- Lid of a storage module under a slatted base. Two modules to a bed; 10,000 lids a year.
- Datum: the lid's centre, x along the bed.
- Room: 1007 mm along x; 900 mm across.
- Below: uprights 18 mm thick at x = -494.5 and x = 0, and a partition along y = 0.
- Above: two strips 18 mm thick at y = ±421, which bring down up to 1100 N from someone sitting on the bed's edge, with 1.5 times in reserve.
- At x = 503.5 an end panel, with cam bolts at y = ±352 and dowels at ±128 and ±384, all 7.5 mm below the lid's upper face. Cams are 12 mm deep, 34 mm from the end.
- The mattress must air through it: openings of at least 5 % of the 0.9 m² above.
- At most 15 kg. Its long edges can be seen.

At 680 kg/m³ an 18 mm particleboard lid of this size weighs about 11 kg, inside the limit. It is sawn to 1007 x 898 mm and banded along the two long edges.

Eight slots, each 320 x 20 mm with round ends, open 0.05 m², or 5.6 %. They lie at y = ±128 and ±272 and end at least 69 mm from an upright, so the board stays whole where the strips press on it and where the uprights carry it.

Eight countersunk screws go down into the uprights, hidden by the slatted base. Four more come up from below into the strips. Dowel holes on both faces, 11 mm deep, locate uprights, partition and strips, so that the screws meet their pilot holes.

Cams drop in from above, where a screwdriver reaches them, and leave 6 mm of board. Front and back are alike, so the lid can be turned round for the second module.

CAD program (FreeCAD, mm):

```python
"""Top."""

import FreeCAD as App
import Part
from FreeCAD import Vector

WIDTH = 940
LENGTH = 2050
BOARD, BAND = 18, 1  # a board is cut smaller by the band on each edge that shows
INSIDE_L = LENGTH - 2 * BOARD
MODULE_W, MODULE_L = 900, INSIDE_L / 2
CORE_W = MODULE_W - 2 * BAND
VENT_L, VENT_W = 320, 20  # slots in the tops that air the mattress from below
RECESS = 40  # depth of the finger channel
STRIP_X = WIDTH / 2 - RECESS - BOARD / 2
DOWEL_D = 8
EDGE_DEPTH, FACE_DEPTH = 20, 11  # a dowel reaches the floor of its edge hole, and is shut in by the face hole
CAM_D, CAM_DEPTH, CAM_SET, CAM_AXIS = 15, 12, 34, 7.5  # 15 mm cam connector, drilling distance 34
BOLT_HOLE = 8
SCREW_D = 4
CLEAR_D = 4.5
SHELF_CAM_AT, SHELF_DOWEL_AT = (352,), (128, 384)
UPRIGHT_DOWEL_AT, UPRIGHT_SCREW_AT = (64, 416), (112, 368)
PARTITION_DOWEL_AT = (320,)
STRIP_DOWEL_AT = (448,)
STRIP_SCREW_AT = (256,)
VENT_X_AT, VENT_Y_AT = (256,), (128, 272)

UP, DOWN, INWARD = Vector(0, 0, 1), Vector(0, 0, -1), Vector(-1, 0, 0)


def both(*sizes, about=0):
    return sorted({about + side * size for size in sizes for side in (-1, 1)})


def spots(xs, ys):
    return [(x, y) for x in xs for y in ys]


def upright_joints(at):
    """Where side and dividers meet a top or bottom."""
    return spots([(BOARD - MODULE_L) / 2, 0], both(*at))


VENTS = spots(both(*VENT_X_AT), both(*VENT_Y_AT))
SHELF_CAMS = spots([MODULE_L / 2 - CAM_SET], both(*SHELF_CAM_AT))
MODULE_DOWELS = upright_joints(UPRIGHT_DOWEL_AT) + spots(both(*PARTITION_DOWEL_AT, about=BOARD / 2), [0])
STRIP_DOWELS = spots(both(*STRIP_DOWEL_AT), both(STRIP_X))
TOP_SCREWS = upright_joints(UPRIGHT_SCREW_AT)
STRIP_SCREWS = spots(both(*STRIP_SCREW_AT), both(STRIP_X))


def holes(points, z, direction, diameter, depth):
    return [Part.makeCylinder(diameter / 2, depth, Vector(x, y, z), direction) for x, y in points]


def screw_holes(points, z, direction):
    """Clearance holes through the board, with 90 degree countersinks."""
    return [
        hole.fuse(Part.makeCone(SCREW_D, 0, SCREW_D, Vector(x, y, z), direction))
        for hole, (x, y) in zip(holes(points, z, direction, CLEAR_D, BOARD), points)
    ]


def vent(x, y):
    a, r = (VENT_L - VENT_W) / 2, VENT_W / 2
    outline = [
        Part.LineSegment(Vector(x - a, y - r, 0), Vector(x + a, y - r, 0)),
        Part.Arc(Vector(x + a, y - r, 0), Vector(x + a + r, y, 0), Vector(x + a, y + r, 0)),
        Part.LineSegment(Vector(x + a, y + r, 0), Vector(x - a, y + r, 0)),
        Part.Arc(Vector(x - a, y + r, 0), Vector(x - a - r, y, 0), Vector(x - a, y - r, 0)),
    ]
    wire = Part.Wire([edge.toShape() for edge in outline])
    return Part.Face(wire).extrude(Vector(0, 0, -BOARD))


def shelf(thickness):
    """The blank of a top or bottom, bored to meet the end panel."""
    blank = Part.makeBox(MODULE_L, CORE_W, thickness, Vector(-MODULE_L / 2, -CORE_W / 2, -thickness))
    bolts = spots([MODULE_L / 2], both(*SHELF_CAM_AT))
    dowels = spots([MODULE_L / 2], both(*SHELF_DOWEL_AT))
    return (
        blank.cut(holes(SHELF_CAMS, 0, DOWN, CAM_D, CAM_DEPTH))
        .cut(holes(bolts, -CAM_AXIS, INWARD, BOLT_HOLE, CAM_SET))
        .cut(holes(dowels, -CAM_AXIS, INWARD, DOWEL_D, EDGE_DEPTH))
    )


top = shelf(BOARD).cut(
    holes(MODULE_DOWELS, -BOARD, UP, DOWEL_D, FACE_DEPTH)
    + holes(STRIP_DOWELS, 0, DOWN, DOWEL_D, FACE_DEPTH)
    + screw_holes(TOP_SCREWS, 0, DOWN)
    + screw_holes(STRIP_SCREWS, -BOARD, UP)
    + [vent(x, y) for x, y in VENTS]
)

result = top
Part.show(result)
```
